**Rear bracket for a low-profile PCIe card**

- Job: closes the rear opening of a server bay, holds the card's board and lets air out.
- Datum: heights from the lower tip, depths inwards from the outer face, sideways from the middle.
- Chassis: a slit takes a tongue 10.19 wide and up to 1 mm thick. The face is 18.42 wide. A shelf at height 79.2 carries the top, with a 3.5 mm screw 6.35 outside the face and 9.21 towards the component side.
- Board: 1.57 thick, its back face 7.94 to the rear of the middle. Its end is 1.9 deep. It spans heights 15.6 to 48.5.
- Two M2.5 x 4 screws come through the board from the component side, 7.05 deep, at heights 21.27 and 41.27.
- Nothing may stand over 2.67 behind the board.
- Load: 35 N at the upper screw, towards the component side.
- Open area: at least 200 mm².
- Server-room air; no rust, and electrical contact with the chassis.
- 20,000 a year.

Three folds and two threads, 20,000 times a year, justify a progressive die. I use 0.86 mm DC01 steel, which folds and extrudes easily, then tumble it and plate it with nickel for rust and contact.

The rear edge folds into a rail against the board's back, with an ear behind each screw. Sheet alone gives 1.9 threads, so each hole is extruded into a collar: 1.46 mm, or 3.2 threads. The collars stand 1.46 mm behind the board and the screw tips 2.43 mm. At the upper ear, 35 N acts 5.5 mm from the fold; spread over 12.4 mm of rail, that gives about 126 MPa, against a yield of 140 MPa or more.

A lip along the front edge stiffens the other side. Notches 1.6 mm wide beside the folds keep the bends from tearing the plate.

Ten slanted vents give 240 mm², with 3 mm webs between them. They end 5.1 mm from the middle, clear of the board's front face at 6.4 mm.

The chassis screw stands in line with the plate's front edge, so the flange reaches 3.17 mm past it and puts metal on both sides of the open slot.

CAD program (CadQuery, mm):

```python
"""Bracket."""

import cadquery as cq

SCREW_X = 5.15
SCREW_YS = (10.15, 30.15)
KEY_X = 57.15
FOOT_Y = 4.5
SHEET_T, BEND_R = 0.86, 0.7
BRACKET_H, BRACKET_W = 79.2, 18.42
KEY_TO_FACE, FOOT_TO_FLANGE, EDGE_TO_SEAT = 59.05, 63.58, 17.15
TONGUE_W, TONGUE_H = 10.19, 7.74
FLANGE_L, FLANGE_W, FLANGE_R = 11.84, 17.2, 2.5
FLANGE_OVERHANG, OVERHANG_FROM = 3.17, 1.3
NOTCH_W, NOTCH_OUT, NOTCH_R = 4.42, 6.35, 2.1  # for the chassis screw, which stands over the front edge
LIP_FROM, LIP_TO, LIP_H, RAIL_H = 21.5, 71.5, 2.7, 3.8
RELIEF_W, RELIEF_R, CORNER_R, SMALL_R = 1.6, 0.7, 1.1, 0.5
VENTS, VENT_FIRST, VENT_PITCH, VENT_L, VENT_W, VENT_ANGLE = 10, 17.2, 6, 9.2, 2.2, 30  # their middles
EAR_W, EAR_H, COLLAR_H = 7.95, 11, 0.6  # ears behind the board, extruded and roll-tapped for three threads
THREAD_D = 2.5
FACE_X = KEY_X - KEY_TO_FACE
FINGER_Z = BRACKET_H - FOOT_TO_FLANGE - FOOT_Y
SEAT_X = EDGE_TO_SEAT - BRACKET_W / 2  # the rail's face on the board; the lip mirrors it
FOLD_X, FOLD_Y, FOLD_Z = SEAT_X - BEND_R, BRACKET_H - BEND_R, SHEET_T + BEND_R  # where the bends begin and end
FLANGE_FRONT = -BRACKET_W / 2 - FLANGE_OVERHANG
FLANGE_REAR = FLANGE_FRONT + FLANGE_W
EARS = [(FINGER_Z + y, SCREW_X - FACE_X) for y in SCREW_YS]
VENT_YS = [VENT_FIRST + i * VENT_PITCH for i in range(VENTS)]
RAIL_FROM = EARS[0][0] - EAR_W / 2
TAPER_TOP = TONGUE_H + (BRACKET_W - TONGUE_W) / 2
RELIEF_X = FOLD_X - RELIEF_W / 2
PLATE_FOOT = [(TONGUE_W / 2, 0, CORNER_R), (TONGUE_W / 2, TONGUE_H, CORNER_R), (BRACKET_W / 2, TAPER_TOP, CORNER_R)]


def relief(side, y, away):
    """The notch beside a fold that ends at y."""
    far = y + away * RELIEF_W
    return [(side * BRACKET_W / 2, far, SMALL_R), (side * RELIEF_X, far, RELIEF_R), (side * RELIEF_X, y, RELIEF_R)]


BELOW_RAIL = PLATE_FOOT + relief(1, RAIL_FROM, -1)
BELOW_LIP = [(-x, y, r) for x, y, r in PLATE_FOOT] + relief(-1, LIP_FROM, -1)
ABOVE_LIP = relief(-1, LIP_TO, 1)[::-1]
PLATE_REAR = BELOW_RAIL + [(FOLD_X, RAIL_FROM, 0), (FOLD_X, FOLD_Y, 0)]
PLATE_FRONT = BELOW_LIP + [(-FOLD_X, LIP_FROM, 0), (-FOLD_X, LIP_TO, 0)] + ABOVE_LIP + [(-BRACKET_W / 2, FOLD_Y, 0)]
LIP = [(LIP_FROM, FOLD_Z, 0), (LIP_FROM, LIP_H, CORNER_R), (LIP_TO, LIP_H, CORNER_R), (LIP_TO, FOLD_Z, 0)]
LOWER_EAR, UPPER_EAR = ([(y - EAR_W / 2, RAIL_H, SMALL_R), (y - EAR_W / 2, EAR_H, CORNER_R),
                         (y + EAR_W / 2, EAR_H, CORNER_R), (y + EAR_W / 2, RAIL_H, SMALL_R)] for y, _ in EARS)
RAIL = [(RAIL_FROM, FOLD_Z, 0), *LOWER_EAR[1:], *UPPER_EAR, (FOLD_Y, RAIL_H, CORNER_R), (FOLD_Y, FOLD_Z, 0)]
NOTCH_END, NOTCH_FROM, NOTCH_TO = (NOTCH_W - BRACKET_W) / 2, NOTCH_OUT - NOTCH_W / 2, NOTCH_OUT + NOTCH_W / 2
FLANGE = [(-BRACKET_W / 2, BEND_R, 0), (-BRACKET_W / 2, OVERHANG_FROM, SMALL_R), (FLANGE_FRONT, OVERHANG_FROM, CORNER_R),
          (FLANGE_FRONT, NOTCH_FROM, SMALL_R), (NOTCH_END, NOTCH_FROM, NOTCH_R),
          (NOTCH_END, NOTCH_TO, NOTCH_R), (FLANGE_FRONT, NOTCH_TO, SMALL_R),
          (FLANGE_FRONT, FLANGE_L, FLANGE_R), (FLANGE_REAR, FLANGE_L, CORNER_R), (FLANGE_REAR, BEND_R, 0)]


def rounded(corners):
    """A flat shape from its corners and their radii."""
    points = [c[:2] for c in corners]
    shape = cq.Sketch().polygon(points + points[:1])
    for u, v, radius in corners:
        if radius:
            shape = shape.reset().vertices(cq.selectors.NearestToPointSelector((u, v, 0))).fillet(radius)
    return shape.reset()


# plate
bracket = (
    cq.Workplane("XY")
    .placeSketch(rounded(PLATE_REAR + PLATE_FRONT[::-1]))
    .extrude(SHEET_T)
)
vents = (
    cq.Workplane("XY")
    .pushPoints([(0, y) for y in VENT_YS])
    .slot2D(VENT_L + VENT_W, VENT_W, VENT_ANGLE)
    .extrude(SHEET_T)
)
bracket = bracket.cut(vents)

for side, corners in ((1, RAIL), (-1, LIP)):  # folded edges
    start, end = corners[0][0], corners[-1][0]
    bend = (
        cq.Workplane("YZ", origin=(side * FOLD_X, 0, 0))
        .moveTo(start, 0)
        .rect(end - start, SHEET_T, centered=False)
        .revolve(90, (0, FOLD_Z, 0), (-side, FOLD_Z, 0))
    )
    wall = (
        cq.Workplane("YZ", origin=(side * SEAT_X, 0, 0))
        .placeSketch(rounded(corners))
        .extrude(side * SHEET_T)
    )
    bracket = bracket.union(bend).union(wall)

# top flange
bend = (
    cq.Workplane("XZ", origin=(0, FOLD_Y, 0))
    .moveTo(-BRACKET_W / 2, 0)
    .rect(FLANGE_REAR + BRACKET_W / 2, SHEET_T, centered=False)
    .revolve(90, (0, -BEND_R, 0), (-1, -BEND_R, 0))
)
flange = (
    cq.Workplane(cq.Plane(origin=(0, BRACKET_H, 0), xDir=(1, 0, 0), normal=(0, 1, 0)))
    .placeSketch(rounded(FLANGE))
    .extrude(SHEET_T)
)
bracket = bracket.union(bend).union(flange)

# tapped collars
seat = cq.Workplane("YZ", origin=(SEAT_X, 0, 0)).pushPoints(EARS)
collars = seat.circle((THREAD_D + SHEET_T) / 2).extrude(SHEET_T + COLLAR_H)
threads = (
    cq.Workplane("YZ", origin=(SEAT_X, 0, 0))
    .pushPoints(EARS)
    .circle(THREAD_D / 2)
    .extrude(SHEET_T + COLLAR_H)
)
bracket = bracket.union(collars).cut(threads)

result = bracket
```
